Design the plate that ties one flank of a washing drone's fuselage together. Places are (y, z) in mm: y rearward, z up from the belly.

- Front beam: 7 m6 dowels, which stand out 1.4 mm, at (−141, 37), (−141, 64)
- Rear beam: the same at (129, 132), (129, 152)
- Bulkhead: M3 at (−81, 42), (−81, 146)
- Ribs: M3 at z 35, y −36, 24, 110
- Leg: M4 at y −36, 24, z 22, 48
- Battery guides: 2.9 mm tapping screws at y −36, 24, z 61, 154
- Covers: M3 at (107, 116), (62, 96), (−93, 97), (−133, 79), (−158, 92), (−175, 165)
- Lamp lead: 7 mm at (−157, 167)
- Side radar, on the cover: 28 × 30 about (−110, 50); its back reaches 0.2 mm past the plate's outer face, and its lead passes through

Covers leave y −190 to 160, z 11 to 180. Arm roots need 32 × 28 free about (−172, 45) and (157, 142). Worst load, at the rear beam: 78 N up and 17 N m in the plate's plane. 300 a year.

The rear beam loads the sheet most. Its 17 N m acts on two dowels 20 mm apart, 850 N each. They bear on 1.4 mm of the 1.52 mm sheet, which gives 850 / (7 × 1.4) = 87 MPa of bearing stress, well under the 276 MPa yield of 6061-T6.

A flat laser-cut plate suits this, since every neighbour meets it square. At each beam the lower dowel has a round 7.03 mm hole and the upper one a slot, 8 mm high and 7.2 mm wide. The round hole sets the position, and the slot absorbs error in the spacing. A plain 7 mm hole would be too tight: an m6 dowel measures 7.006 to 7.015 mm, and a laser holds only about ±0.1 mm. So the laser cuts both round holes at 6.8 mm, and they are then reamed to 7.03 mm, which leaves the dowels 0.015 to 0.024 mm of play.

The outline steps back at the front and rear to let the arm roots pass. Five windows with 4 mm corners take out metal between the fixing points. The one about (−110, 50) also clears the radar and passes its lead. The cover fixings are 4.2 mm holes for M3 clinch nuts, because the sheet is too thin to tap. All holes go straight through, so one blank serves either flank.

The part in CadQuery (millimetres):

```python
"""Side plate, drawn flat: x here is the brief's y, y is its z, and z is the thickness."""

import cadquery as cq

SHELL_SCREWS, HOOD_SCREWS = [(107, 116), (62, 96), (-93, 97), (-133, 79)], [(-158, 92), (-175, 165)]
SIDE_LAMP = (-157, 167)
SHEET = 1.52
EDGE_BREAK = 0.3
CLINCH_HOLES = {3: 4.2, 4: 5.4}
SIDE_OUTLINE = [(-151, 13), (150, 13), (150, 114), (140, 122), (140, 162), (-110, 162), (-150, 174), (-183, 174), (-166, 84), (-151, 76)]
SIDE_WINDOWS = [[(-166, 158), (-156, 103), (-98, 106), (-98, 152), (-140, 160)], [(-128, 30), (-92, 30), (-92, 69), (-128, 69)],
                [(-60, 66), (38, 66), (38, 84), (-20, 148), (-60, 148)], [(52, 106), (92, 125), (104, 125), (104, 146), (9, 146)],
                [(138, 104), (102, 103), (50, 76), (54, 35), (100, 35), (100, 58), (138, 58)]]
RIB_YS = (-36, 24, 110)
RIB_SCREW_Z = 35
LEG_SCREW_ZS = (22, 48)
LEG_SCREWS = [(y, z) for y in RIB_YS[:2] for z in LEG_SCREW_ZS]
FRONT_BEAM_SCREWS = [(-141, 37), (-141, 64)]
REAR_BEAM_SCREWS = [(129, 132), (129, 152)]
DOWEL_HOLE = 7.03  # for the lower dowel of each pair, 7 m6: laser-cut at 6.8, then reamed
DOWEL_SLOT = (8, 7.2)  # the upper dowel of each pair stands in a slot of the side plate
BULKHEAD_SCREWS = [(-81, 42), (-81, 146)]
GUIDE_SCREW_ZS = (61, 154)


def drill(body, holes, depth):
    """Holes (x, y, d) that start at z = 0."""
    for size in sorted({d for _, _, d in holes}):
        body = body.pushPoints([(x, y) for x, y, d in holes if d == size]).circle(size / 2).cutBlind(depth)
    return body


def outline(points, radius):
    return cq.Workplane("XY").polyline(points).close().extrude(SHEET).edges("|Z").fillet(radius)


BEAM_SCREWS, GUIDE_SCREWS = FRONT_BEAM_SCREWS + REAR_BEAM_SCREWS, [(y, z) for y in RIB_YS[:2] for z in GUIDE_SCREW_ZS]


def side_plate_holes():
    """Place and diameter: clinch nuts, screws and the lamp's lead."""
    return ([(*at, CLINCH_HOLES[3]) for at in SHELL_SCREWS + HOOD_SCREWS] + [(*at, 3.4) for at in GUIDE_SCREWS + BULKHEAD_SCREWS + [(y, RIB_SCREW_Z) for y in RIB_YS]]
            + [(*at, 4.5) for at in LEG_SCREWS] + [(*SIDE_LAMP, 7)])


def make_side_plate():
    plate = outline(SIDE_OUTLINE, 4)
    for window in SIDE_WINDOWS:
        plate = plate.cut(outline(window, 4))
    plate = plate.pushPoints(BEAM_SCREWS[1::2]).slot2D(*DOWEL_SLOT, 90).cutBlind(SHEET)

    # the window that a finger can reach through the shell
    xs, ys = zip(*SIDE_WINDOWS[-1])
    reach = cq.selectors.BoxSelector((min(xs) - 1, min(ys) - 1, -1), (max(xs) + 1, max(ys) + 1, SHEET + 1))
    plate = plate.faces("|Z").edges(reach).chamfer(EDGE_BREAK)

    return drill(plate, side_plate_holes() + [(*at, DOWEL_HOLE) for at in BEAM_SCREWS[::2]], SHEET)


result = make_side_plate()
```
